One skin is to cover the floor, the seat's base and the raised body behind the rider's legs in a mobility pod; x runs forward from the rear axle, y to the left, z up from the floor. It lies on a metal floor plate (top at z = 151, x = 442 to 712, y = ±350), ends at side panels at y = ±354, a nose at x = 718 and a tail at x = -112, and encloses seat legs that reach x = 353 and y = ±168; above z = 410 the seat's own parts follow, within y = ±257. The side panels' edges, which it continues, turn up from the floor about a corner at x = 336 with a 160 mm bend, and lean back to x = 183 at z = 488, the body's top. The seat base's left flank takes two 22 mm switches (x = 296, z = 355; x = 308, z = 313) and a 24 mm socket (x = 330, z = 275), and the body's front an M12 breaker (y = 288, z = 350) and a 16 mm handle guide (y = 292, z = 268). Shoes and wet mops meet it daily, and 20 a year are made.

Water must not reach what lies beneath, so floor, seat base and body front are one sheet without seams. Vacuum forming in ABS makes it with a single affordable tool. The sheet stretches as it is drawn 334 mm deep: the tool, with its sides and back, has about 1.4 m² of surface, and the clamped sheet 0.75 m². A 3 mm sheet would be left with 1.6 mm on average, so it starts at 6 mm and comes out at about the 3 mm drawn. The floor plate carries the feet, and the skin only wears.

Every wall leans so that the sheet leaves the tool: the seat base's front by 14° and its flanks by 2°. The cushion's overhang would lock in the tool, so the skin stops at its narrowest line, at z = 410, and is cut open there.

Radii keep the sheet from thinning further at its bends and leave no dirt corners: 160 mm where the floor turns up into the body's front, 85 mm at the seat base's front corners and 18 mm round its foot.

The floor's surface comes out at z = 154. The sides stop 0.3 mm short of the panels. Left open, these joints and the one at the nose let mop water through, so a bead of neutral silicone closes them from beneath, across the nose and along both panels up to the body's top. At the nose, between y = ±170, frame tubes lie 3 mm under the skin and bar the way, so there the bead is laid on them, 5 mm high, before the skin goes down. At x = 470 and 640 the blocks that hold the panels lie 3.5 mm under the side joints, so the slots above them are filled before the panels are pushed home. A panel that comes off for repair has its bead cut, and gets a new one. Holes of 22.3, 24, 12.2 and 16.2 mm, square to their walls, take the controls.

The model, in FreeCAD:

```python
"""Floor tub."""

import math
import FreeCAD as App
import Part
from FreeCAD import Vector

X, Y, Z = Vector(1, 0, 0), Vector(0, 1, 0), Vector(0, 0, 1)
SKIN = 3
EDGE_R = 7
SEAM = 0.6
BODY_Y = 385
FLOOR_Z = 154
DECK_Z = 488
ARCH_T = 31
INNER_Y = BODY_Y - ARCH_T
FLOOR_BEND = (336, FLOOR_Z, 160)
REAR_KNEE = (-80, 1062, 330)
SLOPE = (REAR_KNEE[0] - FLOOR_BEND[0]) / (REAR_KNEE[1] - FLOOR_Z)
NECK_Z, NECK_X, NECK_Y, PEDESTAL_R, BLEND_R = 410, 399, 214, 85, 18  # the undercut flare parts from the tub at the neck
PEDESTAL_LEAN, PEDESTAL_TAPER = 14, 5
TUB_REAR, TUB_FRONT, OPENING_Y = -112, 718, 257  # floor and nose are formed apart; silicone under the skin seals the joints to the nose and the side panels


def corners(points, inset=0):
    """Each corner of a profile moved inward, as one point or as the three points of its arc."""
    spots, found = [Vector(p[0], p[1], 0) for p in points], []
    hand = math.copysign(1, sum(a.cross(b).z for a, b in zip(spots, spots[1:] + spots[:1])))
    for i, spot in enumerate(spots):
        a = (spot - spots[i - 1]).normalize()
        b = (spots[(i + 1) % len(spots)] - spot).normalize()
        turn = math.atan2(a.cross(b).z, a.dot(b))
        radius = points[i][2] - inset * math.copysign(1, turn * hand) if len(points[i]) > 2 else 0
        found.append(rounded(spot + Z.cross(a + b) * (hand * inset / (1 + a.dot(b))), a, b, radius))
    return found


def rounded(spot, a, b, radius):
    """The corner between the directions a and b."""
    if radius <= 0:
        return (spot,)
    half = a.getAngle(b) / 2
    run = radius * math.tan(half)
    return spot - a * run, spot + (b - a).normalize() * (radius / math.cos(half) - radius), spot + b * run


def chain(found, place):
    """The lines and arcs through corners, on a placed plane."""
    found = [[place.multVec(p) for p in corner] for corner in found]
    run = []
    for i, corner in enumerate(found):
        if len(corner) > 1:
            run.append(Part.Arc(*corner).toShape())
        run.append(Part.LineSegment(corner[-1], found[(i + 1) % len(found)][0]).toShape())
    return Part.Wire(run)


def both_v(half):
    """A profile and its mirror image about v = 0."""
    return half + [(p[0], -p[1], *p[2:]) for p in half[::-1] if p[1]]


def tan(degrees):
    return math.tan(math.radians(degrees))


def block(x0, x1, y0, y1, z0, z1):
    """A block between its six faces."""
    return Part.makeBox(x1 - x0, y1 - y0, z1 - z0, Vector(x0, y0, z0))


def on_pedestal(x, z):
    """A point on the pedestal's left wall and the wall's outward direction."""
    y = NECK_Y + (NECK_Z - z) * tan(2) + (NECK_X - x) * tan(PEDESTAL_TAPER)
    return Vector(x, y, z), Vector(tan(PEDESTAL_TAPER), 1, tan(2)).normalize()


def on_slope(y, z):
    """A point on the body's sloping front, left of the pedestal, and the slope's outward direction."""
    return Vector(slope_x(z), y, z), Vector(1, 0, -SLOPE).normalize()


def slope_x(z):
    """Where the sloping front of the body lies at a height."""
    return FLOOR_BEND[0] + SLOPE * (z - FLOOR_Z)


STOP_BUTTON, POWER_BUTTON, CHARGE_SOCKET = on_pedestal(296, 355), on_pedestal(308, 313), on_pedestal(330, 275)
BREAKER = on_slope(288, 350)
FREEWHEEL = on_slope(292, 268)
PANEL_HOLES = [(STOP_BUTTON, 22.3), (POWER_BUTTON, 22.3), (CHARGE_SOCKET, 24), (BREAKER, 12.2), (FREEWHEEL, 16.2)]  # IEC 60947-5-1 and XLR


def pedestal_plan(z):
    """The left half of the pedestal's section at a height."""
    down = max(NECK_Z - z, 0)
    x, y = NECK_X + down * tan(PEDESTAL_LEAN), NECK_Y + down * tan(2)
    return [(60, y + (NECK_X - 60) * tan(PEDESTAL_TAPER)), (x, y + (NECK_X - x) * tan(PEDESTAL_TAPER), PEDESTAL_R)]


def tub_body(wall=0):
    """Deck, slope, floor and pedestal; it runs on past the trim lines."""
    profile = [(-400, 100), (770, 100), (770, FLOOR_Z), FLOOR_BEND, (slope_x(DECK_Z), DECK_Z, EDGE_R), (-400, DECK_Z)]
    side = App.Placement(Vector(0, -650, 0), App.Rotation(X, 90))
    deck = Part.Face(chain(corners(profile, wall), side)).extrude(Y * 1300)

    sections = [chain(corners(both_v(pedestal_plan(z)), wall), App.Placement(Vector(0, 0, z), App.Rotation()))
                for z in (120, NECK_Z)]
    pedestal = Part.makeLoft(sections, True, True)
    body = deck.fuse(pedestal).common(block(-400, 800, -650, 650, 90, NECK_Z)).removeSplitter()

    shell = deck.Shells[0]
    seams = []
    for e in body.Edges:
        mid = e.valueAt(e.getParameterByLength(e.Length / 2))
        if (200 < mid.x < 600 and abs(mid.y) < 300 and 110 < mid.z < NECK_Z - 1
                and shell.distToShape(Part.Vertex(mid))[0] < 0.01):
            seams.append(e)
    body = body.makeFillet(BLEND_R + wall, seams)

    deck_top = deck.common(block(-410, 800, -660, 660, NECK_Z, 500))
    return body.fuse(deck_top).removeSplitter()


part = tub_body()
part = part.common(block(TUB_REAR, TUB_FRONT, SEAM / 2 - INNER_Y, INNER_Y - SEAM / 2, 130, 500))
part = part.cut(block(-200, 500, -OPENING_Y, OPENING_Y, NECK_Z - SEAM, 500))
part = part.cut(tub_body(SKIN))
for (point, direction), d in PANEL_HOLES:
    part = part.cut(Part.makeCylinder(d / 2, 8, point + direction * 2, direction * -1))

result = part.removeSplitter()
Part.show(result)
```
